Design the outer cover over a treadmill's motor and mains electronics. Datum: the frame's top, on the centre line, at the foot rails' front ends.

The hood continues the rails' outline: 420 mm out it is 16 mm high, from 380 to 310 mm out 35 mm, at 280 mm out 25 mm, with a lip there down to 13 mm. The frame's front face leans back 23° and meets the datum height 551 mm ahead. Side tubes 377 to 415 mm out may bear the hood, as may brackets 352 mm out, 202 mm ahead.

A separate ribbed cover fills the middle from 147 to 420 mm ahead. It is screwed up into the hood, 22 mm high, at ±325 mm, 345 ahead, and ±148 mm, 493 ahead. M4 frame threads stand at ±417 mm, 30 ahead, 8 high, and ±200 mm on the front face, 7 high.

A 1,560 N user may step on a side. 2,000 a year.

Mains parts lie underneath, so the material is flame-retardant ABS, moulded with 3 mm walls. The hood is U-shaped: two flanks and a front bridge around the opening for the ribbed cover. Its mould parts at the rim, and the sides and leaning front open toward it.

Eight posts inside stand on the side tubes and brackets, because the thin top could not span the flanks under a foot. Each is 8.4 mm across at its tip with a 3.4 mm core. If one post took all 1,560 N, its 46 mm² would see 34 MPa, close to ABS's strength of about 40, so stepping on it has to be tested.

Four more bosses take the ribbed cover's screws from below, out of sight. The four 5.5 mm holes for the outside screws lie across the mould's opening direction, so they are drilled afterwards, which saves slides.

The part in FreeCAD (millimetres):

```python
"""Hood. x to the right, y forward, z up from the floor; the brief's datum is at (0, 1445, 231.6)."""

import FreeCAD as App
import Part
from FreeCAD import Vector
from math import cos, radians, sin, tan

SIDES = (1, -1)  # right, left
WALL, DRAFT = 3, 0.6  # mouldings
PILOT = 3.4
SIDE_TUBE = (101.6, 38.1, 1.9)
FRONT_TUBE = (50.8, 88.9, 1.9)
FRAME_X, FRAME_Z = 415, 130  # outer face, underside
INNER_X, SIDE_X = FRAME_X - SIDE_TUBE[1], FRAME_X - SIDE_TUBE[1] / 2
MID_Z, TOP_Z = FRAME_Z + SIDE_TUBE[0] / 2, FRAME_Z + SIDE_TUBE[0]
FRAME_FRONT = 2018
FRONT_LEAN = 23
NOSE = App.Placement(  # the leaning front face: z out of it, y up along it
    Vector(0, FRAME_FRONT, MID_Z),
    App.Rotation(
        Vector(-1, 0, 0),
        Vector(0, -sin(radians(FRONT_LEAN)), cos(radians(FRONT_LEAN))),
        Vector(0, cos(radians(FRONT_LEAN)), sin(radians(FRONT_LEAN))),
    ),
)
FRONT_TUBE_Z = 10
FRONT_BRACKET_L = 49
FRONT_BRACKET_X = INNER_X - FRONT_BRACKET_L / 2
DECK_FRONT = 1592
RAIL_X = 345
RAIL_FRONT = 1445
REAR_LEAN = 1
OUTER = 75
INNER = -65
CROWN = 34.5
EAVE_H = 16
INNER_H = 25
LIP_H = 13
CROWN_H = 35
RECESS_Y, RECESS_TOP_Y = 1865, 1928
COVER_REAR = DECK_FRONT
COVER_Z = 251
COVER_T = 2.5
COVER_PITCH = 18.5
COVER_SCREWS = [(s * x, y) for s in SIDES for x, y in ((325, 1790), (8 * COVER_PITCH, 1938))]
HOOD_POSTS = [(s * x, y) for s in SIDES for x, y in ((SIDE_X, 1520), (FRONT_BRACKET_X, 1647), (SIDE_X, 1790), (SIDE_X, 1940))]  # it stands on these
HOOD_TAB_Z = 8
HOOD_HOLE = 5.5


def rectangle(centre, width, length):
    """A horizontal rectangular wire about its centre."""
    x, y, z = centre
    corners = [
        Vector(x + i * width / 2, y + j * length / 2, z)
        for i, j in ((-1, -1), (1, -1), (1, 1), (-1, 1))
    ]
    return Part.makePolygon(corners + corners[:1])


def block(centre, size, amount, taper=0):
    """A drafted block that stands on a rectangle, or hangs from it if amount is negative."""
    inset = 2 * abs(amount) * tan(radians(taper))
    x, y, z = centre
    start = rectangle(centre, *size)
    end = rectangle((x, y, z + amount), size[0] - inset, size[1] - inset)
    return Part.makeLoft([start, end], True, True)


def hood_body(wall=0):
    half = [(RAIL_X + OUTER, TOP_Z - 2 * wall), (RAIL_X + OUTER - 0.4, TOP_Z + EAVE_H), (RAIL_X + CROWN, TOP_Z + CROWN_H)]
    points = [Vector(x, FRAME_FRONT, z) for x, z in half + [(-x, z) for x, z in half[::-1]]]
    profile = Part.Face(Part.makePolygon(points + points[:1]))
    if wall:
        profile = profile.makeOffset2D(-wall, 2)
    body = profile.extrude(Vector(0, -(FRAME_FRONT - RAIL_FRONT + 5), 0))

    front = Part.makeBox(1000, 400, 100, Vector(-500, -200, WALL - wall))
    front.Placement = NOSE
    recess = Part.makeLoft(
        [
            rectangle((0, RECESS_Y - 300, TOP_Z + INNER_H - wall), 2 * (RAIL_X + INNER), 600),
            rectangle((0, RECESS_TOP_Y - 300, TOP_Z + CROWN_H - wall), 2 * (RAIL_X - CROWN), 600),
        ],
        True,
        True,
    )
    body = body.cut(front).cut(recess)

    if not wall:
        rear = Part.makeBox(1000, 200, 20, Vector(-500, -100, 0))
        rear.Placement = App.Placement(Vector(0, RAIL_FRONT, TOP_Z), App.Rotation(Vector(1, 0, 0), 90 - REAR_LEAN))
        body = body.cut(rear)
        return body.cut(block((0, RECESS_Y - 300, TOP_Z + INNER_H), (2 * (RAIL_X + INNER), 600), -30, 3))
    # the rails' inner lip runs on to the cover
    return body.cut(block((0, COVER_REAR - 104, TOP_Z + LIP_H), (2 * (RAIL_X + INNER + 2), 200), INNER_H - LIP_H, -3))


# A boss is (tip, outside, pilot, depth), and runs up to the wall.
under = TOP_Z + CROWN_H - WALL
bosses = [((x, y, TOP_Z), 8.4, PILOT, 22 if abs(x) == SIDE_X else under - TOP_Z) for x, y in HOOD_POSTS]
bosses += [((x, y, COVER_Z + COVER_T), 8.4, PILOT, under + 1 - COVER_Z - COVER_T) for x, y in COVER_SCREWS]

room = hood_body(WALL)
for tip, d, _, depth in bosses:
    height = depth + 12
    room = room.cut(Part.makeCone(d / 2, d / 2 + height * tan(radians(DRAFT)), height, Vector(*tip)))

hood = hood_body().cut(room)
for tip, _, pilot, depth in bosses:
    hood = hood.cut(Part.makeCylinder(pilot / 2, depth, Vector(*tip)))

# screw holes in the front face
screw_z = FRONT_TUBE_Z + FRONT_TUBE[1] / 2 + HOOD_TAB_Z
for s in SIDES:
    hole = Part.makeCylinder(HOOD_HOLE / 2, WALL + 1, Vector(s * 200, screw_z, -1))
    hole.Placement = NOSE
    hood = hood.cut(hole)

# screw holes in the sides
for s in SIDES:
    hood = hood.cut(
        Part.makeCylinder(
            HOOD_HOLE / 2,
            WALL + 1,
            Vector(s * (RAIL_X + OUTER - 0.4 + 0.3), RAIL_FRONT + 30, TOP_Z + HOOD_TAB_Z),
            Vector(-s, 0, 0),
        )
    )

result = hood
Part.show(result)
```
